Two of these contacts sit on top of the mower and tell it that rain is falling, when water bridges them.

Take the flat floor of their recess as z = 0. The recess is 22 x 9 mm, and its rim is closed all round and about 2.8 mm high at the front, where it is lowest. Two holes of 3.1 mm go down through plastic bosses 8 mm long, with their axes 12 mm apart. A thin lead must be joined to each contact below the boss, where there is at least 6 mm of free height. Above the floor, stay under 3 mm so that nothing catches.

The contacts carry only a sensing current, but they are wet, fertilised and sunlit for years, and no water may pass down the hole. We need 120,000 a year.

Rust or a thick oxide would spoil the reading, so the pin is 304 stainless, passivated. At this volume it is cold-headed from 3 mm wire. The head holds about 33 mm³, which is 4.7 mm of wire or 1.6 diameters, little enough to upset in one blow.

The shank is 3 mm across in the 3.1 mm hole, which leaves a thin gap for adhesive to seal. It is 11 mm long, so 3 mm stand out below the boss for the lead. Its tip is chamfered to find the hole.

The head is 5.2 mm across and covers the hole's rim. Between two heads 6.8 mm remain for drops to bridge. The head is 2.1 mm high and slopes to its top, so water runs off the head, but behind the closed rim it can't leave the recess. It stands there up to 2.8 mm deep, 0.7 mm over both heads, and still reads as rain until it has dried up. A taller head wouldn't help, since any pool that touches both heads bridges them. The shell's designer is therefore asked to open the recess at the front: cut the rim down to the floor over the full 22 mm, and let the cut fall forward by 2 degrees until it runs out of the shell's top, about 35 mm ahead. The shell is only 2.8 mm thick, and just ahead of the recess the cut alone would leave almost nothing of it, so lower the underside along the cut too and keep 2.8 mm of wall below it. Then only drops that cling to the floor are left to dry, and the pin suits the open recess as it is.

The model, in CadQuery, has only the pin:

```python
"""Rain electrode."""

import cadquery as cq

# A half section (r, z) to revolve about z.
RAIN_PIN = [(0, -11), (1.2, -11), (1.5, -10.6), (1.5, 0), (2.6, 0), (2.6, 0.9), (1.5, 1.9), (0, 2.1)]

result = cq.Workplane("XZ").polyline(RAIN_PIN).close().revolve(360, (0, 0), (0, 1))
```
